A motor leaves us with a bare helical pinion on its nose, and the teeth must reach the customer without a nick. We need a guard for transport and storage, one for each motor, 1,200 a year.

The pinion's tips are 25.95 mm across and its teeth 35 mm long, with a small bevel at the free end. Take that free end as datum. The motor's front face, which holds an oil seal, lies 36.5 mm behind it, and the guard must not touch it.

The guard has to stay on when the motor is handled or laid on its side. The fitter then pulls it off by hand, without tools and without turning the shaft, which is braked. It must not scratch the flanks or leave bits between the teeth. It carries no other load.

A soft cup that grips the tooth tips needs no fastener and can't harm hard steel. TPE is flexible enough for that, and is injection moulded in one piece.

The inside is 25.7 mm across at the closed end, a quarter of a millimetre less than the tips, and opens to 26.4 at the mouth. The cap therefore starts easily and grips only over about the last 11 mm, which one hand can pull off. The same 0.6° of taper lets it leave the mould.

It is 35 mm long with an end wall of 1.5. The mouth stops 1.5 mm short of the teeth's rear end, and so 3 mm clear of the motor's face. The side wall is 1.2 mm thick, so it stretches over the tips without much force. The end wall has a 13 mm hole.

The part in OpenSCAD (millimetres):

```openscad
/*
Pinion cap. It guards the teeth in transport, and grips their tips.

z runs from the outside of the end wall toward the motor; the teeth's free end, the brief's datum, lies at z = 1.5.
*/

$fn = 96;

CAP_L = 35;
CAP_D = 28.1;
CAP_WALL = 1.2;
CAP_END = 1.5;
CAP_HOLE = 13;

CAP_FLARE = (CAP_L - CAP_END) * tan(0.6);

// The rounded corner between the end wall and the flared side
CORNER_R = 1.5;
CORNER_STEPS = 24;
side_angle = atan(CAP_FLARE / CAP_L);
corner_x = CAP_D / 2 - CORNER_R / tan(45 + side_angle / 2);
corner = [
    for (i = [0 : CORNER_STEPS])
        let (a = -90 + (90 - side_angle) * i / CORNER_STEPS)
        [corner_x + CORNER_R * cos(a), CORNER_R + CORNER_R * sin(a)]
];

// Half a section in radius and z, to be revolved.
CAP_SECTION = concat(
    [[CAP_HOLE / 2, 0]],
    corner,
    [
        [CAP_D / 2 + CAP_FLARE, CAP_L],
        [CAP_D / 2 - CAP_WALL + CAP_FLARE, CAP_L],
        [CAP_D / 2 - CAP_WALL, CAP_END],
        [CAP_HOLE / 2 + 0.1, CAP_END]
    ]
);

module cap() {
    rotate_extrude()
        polygon(CAP_SECTION);
}

cap();
```
